We need the link between an air cylinder's rod and the stem of a disposable dispensing valve. Take the rod's end shoulder, with the valve shut, as datum. The rod is 6 mm and ends in an M4 stud 7 mm long. The valve's stem is a plain 1.2 mm wire that comes up on the same axis, through a fork whose top ledge lies 25.7 mm below the datum. From that ledge a flat guide wall rises 12 mm, 5.35 mm to the left of the axis; use it to stop the link from turning. The front is open.

The cylinder pushes 188 N and pulls 170 N over 2.35 mm. Operators change the valve often, by hand and without tools, and the wire must stay on the axis when it is gripped. Epoxy and acetone get on everything here. 200 a year.

Resin and acetone call for stainless, so I turn it from 303 bar and mill the flats. It is 25.4 mm long, which leaves 0.3 mm over the ledge. The head is 10.5 mm wide, so its flank runs 0.1 mm from the guide wall and cannot turn. An 8 mm neck takes the M4 stud.

The wire enters a 1.3 mm hole through a 2.5 mm countersunk mouth. An M5 hole from the front, for a wing screw, crosses it. That hole has a flat floor 0.6 mm behind the axis. The wire's own hole cuts 0.05 mm into it, so the gripped wire lies 0.05 mm behind the axis, no further than its play in the hole allows. A tap cannot cut full thread down to a floor, so the last 3.2 mm is relieved to 5.3 mm and the screw reaches the wire freely. That leaves 5.4 mm of thread. At 0.9 N m the screw presses with about 900 N; two faces at a friction of 0.15 hold 270 N against 188.

CAD program (build123d, mm):

```python
"""Poppet coupling: the link between the cylinder's rod and the valve's stem.

z = 0 is the underside of the head; the rod's end shoulder, the datum, lies at the top, at z = GRIP_L = 25.4.
ROD_END and GRIP_Z count from the underside of the bracket that holds the valve; only their difference shapes the part.
"""

from math import hypot, radians, tan
from typing import NamedTuple
from build123d import *

PITCH = {2.5: 0.45, 3: 0.5, 4: 0.7, 5: 0.8, 6: 1}  # ISO metric coarse
POINT = 118  # drill point
LEAD_IN = 0.5


class Tap(NamedTuple):
    """A tapped hole: thread, depth of thread, depth of the drill's full diameter, pitch if it is not coarse, and whether its floor is flat."""

    d: float
    depth: float
    drilled: float
    fine: float = 0
    flat: bool = False

    @property
    def pitch(self):
        return self.fine or PITCH[self.d]

    @property
    def core(self):
        return round((self.d - self.pitch) * 20) / 20


def bevelled(corners):
    """The corners of a closed outline (diameter, z, chamfer) as (radius, z), with each chamfer worked out."""
    spots, out = [(c[0] / 2, c[1]) for c in corners], []
    for k, (r, z) in enumerate(spots):
        size = corners[k][2] if len(corners[k]) > 2 else 0
        for r1, z1 in (spots[k - 1], spots[(k + 1) % len(spots)]) if size else ((r, z),):
            share = size / hypot(r1 - r, z1 - z) if size else 0
            out.append((r + (r1 - r) * share, z + (z1 - z) * share))
    return out


def half_section(corners):
    return Face(Wire.make_polygon([(r, 0, z) for r, z in bevelled(corners)]))


def drill_tip(d):
    return d / 2 / tan(radians(POINT / 2))


def drilled(d, depth):
    return Solid.revolve(half_section([(0, 1), (d, 1), (d, -depth), (0, -depth - drill_tip(d))]), 360, Axis.Z)


def tapped(tap):
    core = [(tap.core, -tap.depth), (tap.core, -tap.drilled), (0, -tap.drilled - (0 if tap.flat else drill_tip(tap.core)))]
    return Solid.revolve(half_section([(0, 1), (tap.d, 1), (tap.d, -tap.depth), *core]), 360, Axis.Z)


def facing(point, normal):
    """A place on a face, with z pointing out of it."""
    return Location(Plane(point, z_dir=normal))


FRONT = (0, -1, 0)
DOWN = (0, 0, -1)
LOW, HIGH = (Align.CENTER, Align.CENTER, Align.MIN), (Align.CENTER, Align.CENTER, Align.MAX)
ROD_END = 50.7
GRIP_W, GRIP_DEPTH, GRIP_H, GRIP_Z, GRIP_NECK_D, GRIP_CORNER = 10.5, 16, 10.2, 25.3, 8, 0.8
GRIP_L = ROD_END - GRIP_Z
ROD_TAP, POPPET_D, POPPET_HOLE, POPPET_MOUTH = Tap(4, 8.2, 10), 1.2, (1.3, 9), 2.5
GRIP_TAP = Tap(5, (GRIP_DEPTH - POPPET_D) / 2, (GRIP_DEPTH + POPPET_D) / 2, flat=True)  # the stem's hole leaves a groove 0.05 deep in its flat floor, which backs the valve's stem 0.05 behind the rod's axis
GRIP_RELIEF_D, GRIP_RELIEF_L = 5.3, 3.2  # DIN 76-C: the thread runs out into it, so the wing screw turns freely down on to the stem

with BuildPart() as coupling:
    Box(GRIP_W, GRIP_DEPTH, GRIP_H, align=LOW)
    chamfer(coupling.edges().filter_by(Axis.Z), GRIP_CORNER)
    Cylinder(GRIP_NECK_D / 2, GRIP_L, align=LOW)
    chamfer(coupling.edges().group_by(Axis.Z)[-1], LEAD_IN)
    with Locations((0, 0, GRIP_L)):
        add(tapped(ROD_TAP), mode=Mode.SUBTRACT)
    with Locations(facing((0, 0, 0), DOWN)):
        add(drilled(*POPPET_HOLE), mode=Mode.SUBTRACT)
        Cone(0, POPPET_MOUTH / 2, POPPET_MOUTH / 2, align=HIGH, mode=Mode.SUBTRACT)
    with Locations(facing((0, -GRIP_DEPTH / 2, GRIP_H / 2), FRONT)):
        add(tapped(GRIP_TAP), mode=Mode.SUBTRACT)
        with Locations((0, 0, -GRIP_TAP.drilled)):
            Cylinder(GRIP_RELIEF_D / 2, GRIP_RELIEF_L, align=LOW, mode=Mode.SUBTRACT)

result = coupling.part
```
